A swinging track arm on a robot needs a backing behind each straight run of its toothed belt, so that stair edges can't push the belt in. Heights count from the line through both pulley axes, widths outward from the inner arm's outer face. The belt's tooth tips pass at 57.0 mm height, and the belt fills 5 to 45 mm of width. The outer plate begins at 46 mm and has a groove, 2 mm deep, 9.1 mm wide and 254 mm long between its round ends, centred at 52.5 mm height, with screw holes at 0 and ±110 mm from mid-length. The 3 mm inner arm has two lugs, 16 mm wide, at ±60 mm, which end at 56.9 mm height and have 3.4 mm holes at 52.5 mm. About 270 mm is free between the pulleys' flanges. An edge may press with 350 N while the belt slides at 0.45 m/s in grit and water. Eighty a year.

The belt's teeth rub on this part whenever an edge presses, so I choose HDPE, which is slippery, tough and indifferent to water. It is milled from strip; at eighty a year a moulding tool isn't worth its price.

The section is a bar 8.9 mm high and 48 mm wide, 254 mm long. Its face stands at 56.9 mm, just behind the tooth tips, so it carries only when the belt is pushed in. The outer edge lies in the plate's groove. At the inner edge a lip reaches over the ends of the arm's two lugs. So an edge's load goes into plate and arm by contact, and the screws only hold the skid in place.

The same lip rises to 61 mm beside the belt and guides it with 1 mm of play. Three M3 threads face the plate and two face the arm, each with about 3 mm of plastic on both sides.

Between the bar's ends and the pulleys the belt is free, so an edge that presses there makes the teeth dip below 56.9 mm, and they would strike a square end. So the face slopes down by 4 mm over the last 12 mm at both ends, to 52.9 mm, and the teeth slide up it; that stays 3.5 mm clear of the outer threads. The lip keeps its full length.

The part in build123d (millimetres):

```python
"""Skid.

x runs along the arm from the skid's mid-length, and y is the height above the line through the pulley axes.
z runs outward; the inner arm's outer face, from which the widths count, lies at z = 178.
"""

from build123d import *

PITCH = {2.5: 0.45, 3: 0.5, 4: 0.7, 5: 0.8, 6: 1, 8: 1.25}  # ISO coarse threads
TAP_DRILL = {2.5: 2.05, 3: 2.5, 4: 3.3, 5: 4.2, 6: 5, 8: 6.8}
HUB_Z = 210
HUB_T = 16
ARM_Z = 175
ARM_T = 3
INNER_Z = ARM_Z + ARM_T
SKID_L, SKID_IN, SKID_OUT, SKID_LIP, SKID_LIP_T, SKID_SCREW = 254, 48, 56.9, 61, 4, 52.5
SKID_END = HUB_Z + HUB_T
SKID_SCREWS = (-110, 0, 110)
WING_SCREWS = (-60, 60)
SLOPE_L, SLOPE_DROP = 12, 4  # at both ends of the face
Z = Vector(0, 0, 1)
DOWN = (Align.CENTER, Align.CENTER, Align.MAX)


def mouths(points, out=Z):
    """A place at each point, with z pointing out of the face."""
    return [Plane(origin=p, z_dir=out).location for p in points]


def above(points, z):
    return mouths([(x, y, z) for x, y in points], Z)


def below(points, z):
    return mouths([(x, y, z) for x, y in points], -Z)


def drill(places, d, depth):
    with Locations(*places):
        Cylinder(d / 2, depth, align=DOWN, mode=Mode.SUBTRACT)


def tap(places, size, depth, through=False):
    """A plain thread; a blind one is drilled three pitches deeper."""
    drill(places, size, depth)
    if not through:
        drill(places, TAP_DRILL[size], depth + 3 * PITCH[size])


with BuildPart() as skid:
    with BuildSketch(Plane.YZ):
        Polygon((SKID_IN, INNER_Z), (SKID_OUT, INNER_Z), (SKID_OUT, ARM_Z), (SKID_LIP, ARM_Z), (SKID_LIP, INNER_Z + SKID_LIP_T), (SKID_OUT, INNER_Z + SKID_LIP_T),
                (SKID_OUT, SKID_END), (SKID_IN, SKID_END), align=None)
    extrude(amount=SKID_L / 2, both=True)
    with BuildSketch(Plane.XY.offset(INNER_Z + SKID_LIP_T)):  # the belt's teeth run in over these slopes
        for way in (-1, 1):
            Polygon((way * (SKID_L / 2 - SLOPE_L), SKID_OUT), (way * SKID_L / 2, SKID_OUT), (way * SKID_L / 2, SKID_OUT - SLOPE_DROP), align=None)
    extrude(amount=SKID_END - INNER_Z - SKID_LIP_T, dir=Z, mode=Mode.SUBTRACT)
    tap(above([(u, SKID_SCREW) for u in SKID_SCREWS], SKID_END), 3, 13)
    tap(below([(u, SKID_SCREW) for u in WING_SCREWS], INNER_Z), 3, 14)

result = skid.part
```
